Forty times a year we need a support for a small right-angle gear motor that turns the dies of a punch press. The motor's output axis lies level, 227 mm above the machined bed plate. Its gear head is 54 mm long behind the output face, and its side face lies 30 mm from the axis. That face has four M5 threads on a 36 mm square, centred 27 mm behind the output face and level with the axis. The motor itself, 60 mm square, hangs below the gear head to 175 mm under the axis. The unit weighs 2.4 kg and reacts 2.6 N m about its output axis, 7.8 N m at peak. The axis must not shift by more than 0.15 mm at peak, as the output meets a loose coupling.

Because the motor hangs under its own gear head, the support has to stand beside it. I make an angle: an upright against the gear head's side face and a foot turned away from the motor.

Stiffness sets the upright. It is 54 mm wide, and at 12 mm thick a peak of 7.8 N m bends it by about 0.11 mm over the 212 mm above the foot. At 8 mm it would be 0.36 mm. Stress is only about 6 MPa.

The foot is 15 mm thick and takes two M10 screws, 32 mm apart and clear of the motor. A 10 mm radius joins it to the upright. I mill it from C45 in one piece: the two faces must be square to each other, and at 40 a year a weldment would need the same machining after welding. It is blackened against the damp.

CAD program (CadQuery, mm):

```python
"""Lower index bracket, drawn upside down: the origin lies on the motor's output axis at its output face, and z runs down to the bed plate."""

import cadquery as cq

BED_Z = 675
DISC_T = 90
LOWER_Z = 790  # underside of the disc that carries the dies; like BED_Z, a height above the floor
LOWER_TOP = LOWER_Z + DISC_T
WORM_H = 22
CLEARANCE = {5: 5.5, 10: 11}

height = LOWER_TOP + WORM_H - BED_Z

bracket = (
    cq.Workplane("YZ")
    .polyline([(-30, -27), (-42, -27), (-42, height - 15), (-76, height - 15), (-76, height), (-30, height)])
    .close()
    .extrude(54)
    .edges(cq.selectors.NearestToPointSelector((27, -42, height - 15)))
    .fillet(10)
)

# Clearance holes
motor_holes = (
    cq.Workplane("XZ", origin=(27, -30, 0))
    .rarray(36, 36, 2, 2)
    .circle(CLEARANCE[5] / 2)
    .extrude(12)
)
foot_holes = (
    cq.Workplane("XY", origin=(27, -62, height - 15))
    .rarray(32, 1, 2, 1)
    .circle(CLEARANCE[10] / 2)
    .extrude(15)
)

result = bracket.cut(motor_holes).cut(foot_holes)
```
